- If a robot's encoders lose their count, a fitter lines up two marks by eye at each of four joints. Each mark sits on one side of the joint.
- It need only be right within 0.25°. That picks the right motor turn, and the encoder does the rest.
- The marks sit 71 to 159 mm from their joint's axis.
- Each sits on a flat pad of 24 x 10 mm, with two M3 threads 14 mm apart, centred. The line to be read crosses the pad's middle, square to the row of threads.
- They must stay readable after years of welding spatter, grinding dust and wiping.
- All eight on a robot should be the same piece: 12,000 a year.

At the smallest radius, 71 mm, a line 0.2 mm wide covers 0.16°, which is inside the 0.25° asked for. So the tick is 0.2 mm wide. It is engraved 0.3 mm deep, because print would not last under wiping and spatter. It runs 6 mm across the middle and stops 1 mm short of each edge.

The plate is 304 stainless, 22 x 8 x 1 mm, so it needs no coating that could fill the line, and it leaves 1 mm of pad showing all round. The laser engraves the tick and cuts the outline in one setting, which keeps the tick true to the holes.

The holes are 3.4 mm for M3. That gives 0.2 mm of play each way, enough to nudge a pair into line once the joint has been set.

The model, in CadQuery:

```python
"""Zero mark."""

import cadquery as cq

CLEAR = {3: 3.4, 4: 4.5, 5: 5.5, 6: 6.6, 8: 9, 10: 11, 16: 18}
MARK_PITCH, MARK_SIZE = 14, (22, 8, 1)  # zero marks: a pair lines up at each axis's zero

length, width, thickness = MARK_SIZE
mark = (
    cq.Workplane("XY")
    .box(length, width, thickness, centered=(True, True, False))
    .edges("|Z")
    .fillet(1)
    .faces(">Z")
    .workplane()
    .pushPoints([(-MARK_PITCH / 2, 0), (MARK_PITCH / 2, 0)])
    .hole(CLEAR[3])
    .faces(">Z")
    .workplane()
    .rect(0.2, width - 2)  # the tick
    .cutBlind(-0.3)
)

result = mark
```
